- Inner body of a drone's rotor blade, for rotors that turn anticlockwise. A skin of glass-filled nylon is moulded over it in a second mould, and the two must act as one.
- Datum: the blade's pivot; x toward the tip.
- Finished blade: a rounded eye 54 mm wide and 16 mm thick, with a 21 mm bore for a bush.
- Its thickness is 15.5 mm at x = 30, 10.5 at 150, 6 at 500, 5 at 570 and 2.2 at the tip, x = 679. The chord is 45, 96, 61, 52 and 19 mm there.
- Thick plastic forms voids, and no layer should exceed about 5.5 mm.
- At 2,500 rpm the blade pulls with an estimated 7.3 kN.
- The core must stay centred while the skin flows round it.
- 960 a year.

A third of the blade's thickness goes to the core and a third to the skin on each side. At the eye that makes three layers of 5.3 mm, just inside the limit. The core is moulded in PA6-GF30, the skin's own kind of nylon, so the two bond and shrink alike.

It follows the blade's twist and camber but starts 4 mm behind the leading edge. It ends before the trailing edge, toward which the blade thins: at 84 % of the chord near the eye and 50 % at x = 500. There it stops. The blade is still 6 mm thick at that point and falls to 5.5 mm only at x = 535, so first shots must be cut open there to look for voids.

Small cones in pairs at x = 90, 150, 195, 260, 340, 420 and 490 stand out on both faces and end 0.5 mm short of the finished surface, so beside them the core can drift by no more than that in the second mould. The last pair holds the thin end, which would otherwise reach 80 mm beyond its support. No two pairs are more than 80 mm apart: under the same pressure the core would bow about sixteen times as far in a gap of 160 mm. At x = 195, where the blade is 10 mm thick, a core bowed against the mould would leave 6.7 mm of skin on its other face.

Four more cones stand round the bore, 17 mm from the pivot. Without them nothing would hold the eye, which lies next to the gate and 90 mm from the nearest pair, and an eye pressed against the mould would leave 10.7 mm of skin on its other face, about twice the limit. They reach 7.9 mm to each side of the middle, only 0.1 mm short of the surface, which keeps the layers there to 5.4 mm; 0.5 mm short, like the rest, would allow 5.8 mm. They stand diagonally, clear of the gate. The edges are 1.2 mm blunt for the parting line. The 21 mm bore passes straight through.

The model, in CadQuery:

```python
"""Blade core ccw."""

import math
import cadquery as cq

Z = cq.Vector(0, 0, 1)
SIDES = (1, -1)

ROTOR_R = 725
PIVOT_X = 46
EYE_R = 27
EYE_T = 16
BUSH_D = 21
SHANK_L, SHANK_CORNER = 36, 8
BLADE_ROWS = [  # x from the pivot, leading edge y, trailing edge y, pitch angle, thickness
    (30, 20, -25, 0, 15.5), (40, 19, -22, 0, 15), (50, 18, -20, 1, 14),
    (60, 18, -19, 2, 13), (90, 21, -30, 10, 12.5), (120, 27, -53, 17.5, 11.5), (150, 30, -66, 19.5, 10.5),
    (195, 31, -66, 18, 10), (260, 29, -61, 15.5, 9), (340, 27, -54, 13, 8), (420, 24, -47, 11, 7),
    (500, 21, -40, 9.5, 6), (570, 18, -34, 8.5, 5), (625, 14, -29, 7.5, 4), (660, 7, -26, 7, 3), (ROTOR_R - PIVOT_X, -5, -24, 6.5, 2.2)]
BLADE_SHAPE = [(0, 0), (0.04, 0.52), (0.12, 0.87), (0.25, 1), (0.45, 0.8), (0.72, 0.35), (1, 0)]  # share of the chord, of the thickness
BLADE_CAMBER, BLADE_BLEND = 0.035, 6  # the camber's moment balances the lift's; under this pitch the section blends into the shank
BLADE_GATE = 3  # the gate leaves a flat behind the eye
CORE_TAILS = (0.84, 0.83, 0.82, 0.8, 0.72, 0.7, 0.68, 0.66, 0.63, 0.6, 0.55, 0.5)  # share of the chord at which the core ends, section by section
CORE_ROWS, CORE_COVER = BLADE_ROWS[:len(CORE_TAILS)], 4
PIP_D, PIP_TIP, PIP_SHORT = 3.5, 1, 0.5  # pips keep the core in the middle of the second mould
PIP_ROWS = [CORE_ROWS[4], *CORE_ROWS[6:-1], (490, 21.4, -40.9, 9.7, 6.1)]  # the last pair holds the core's free end
PIP_SPOTS = BLADE_SHAPE[2:5:2]
EYE_PIP, EYE_PIP_SHORT = 12, 0.1  # x and y of four more round the bore; the eye's thick layers leave less room to drift
BLADE_CONE = 2  # the tips stand higher than the roots
BLADE_LAND = 1.2  # blunt edges carry the mould's parting line


def blade_rise(x):
    return max(x - BLADE_ROWS[3][0], 0) * math.tan(math.radians(BLADE_CONE))


def blade_blend(pitch):
    return min(pitch / BLADE_BLEND, 1)


def on_camber(row, share):
    """The middle of a section, this share of the chord behind its leading edge."""
    x, lead, trail, pitch, _ = row
    y, arch = lead - (lead - trail) * share, 4 * BLADE_CAMBER * blade_blend(pitch) * (lead - trail)
    return cq.Vector(x, y, blade_rise(x) + y * math.tan(math.radians(pitch)) + arch * share * (1 - share))


def blade_section(row, thickness, start=0, end=1):
    """A cambered aerofoil across x, between two shares of the chord; toward the shank it grows straighter and fuller."""
    fullness = (1 + blade_blend(row[3])) / 2
    top, bottom = (
        [on_camber(row, start + (end - start) * s) + Z * (k * (BLADE_LAND + (thickness - BLADE_LAND) * h ** fullness) / 2) for s, h in BLADE_SHAPE]
        for k in SIDES
    )
    return cq.Wire.assembleEdges([
        cq.Edge.makeSpline(top),
        cq.Edge.makeLine(top[-1], bottom[-1]),
        cq.Edge.makeSpline(bottom[::-1]),
        cq.Edge.makeLine(bottom[0], top[0]),
    ])


def core_section(row, tail):
    _, lead, trail, _, thickness = row
    return blade_section(row, thickness / 3, CORE_COVER / (lead - trail), tail)


def shanked(aerofoil, cover, thickness):
    """The aerofoil on a flat shank that is rounded about the pivot."""
    r, end, corner = EYE_R - cover, SHANK_L - cover, SHANK_CORNER - cover
    shank = (
        cq.Workplane("XY")
        .moveTo(0, -r)
        .lineTo(end - corner, -r)
        .tangentArcPoint((end, corner - r), relative=False)
        .lineTo(end, r - corner)
        .tangentArcPoint((end - corner, r), relative=False)
        .lineTo(0, r)
        .threePointArc((-r, 0), (0, -r))
        .close()
        .extrude(thickness / 2, taper=1.5)
        .mirror("XY", union=True)
    )
    gate = cq.Workplane("YZ", origin=(-r, 0, 0)).circle((BLADE_GATE + 0.5) / 2).extrude(2)
    return cq.Workplane(obj=aerofoil).union(shank).union(gate)


def pip(at, reach):
    """A double cone with blunt tips, this far above and below its middle."""
    return (
        cq.Workplane("XZ")
        .polyline([(0, -reach), (PIP_TIP / 2, -reach), (PIP_D / 2, 0), (PIP_TIP / 2, reach), (0, reach)])
        .close()
        .revolve(360, (0, 0), (0, 1))
        .translate(at)
    )


def core_body():
    sections = [core_section(row, tail) for row, tail in zip(CORE_ROWS, CORE_TAILS)]
    core = shanked(cq.Solid.makeLoft(sections, True), CORE_COVER, EYE_T / 3)
    pips = [(on_camber(row, share), (BLADE_LAND + (row[4] - BLADE_LAND) * h) / 2 - PIP_SHORT) for row in PIP_ROWS for share, h in PIP_SPOTS]
    pips += [(cq.Vector(i * EYE_PIP, j * EYE_PIP, 0), EYE_T / 2 - EYE_PIP_SHORT) for i in SIDES for j in SIDES]
    for at, reach in pips:
        core = core.union(pip(at, reach))
    return core


def make_blade_core_ccw():
    bore = cq.Workplane("XY").circle(BUSH_D / 2).extrude(EYE_T / 2, both=True)
    return core_body().cut(bore)


result = make_blade_core_ccw()
```
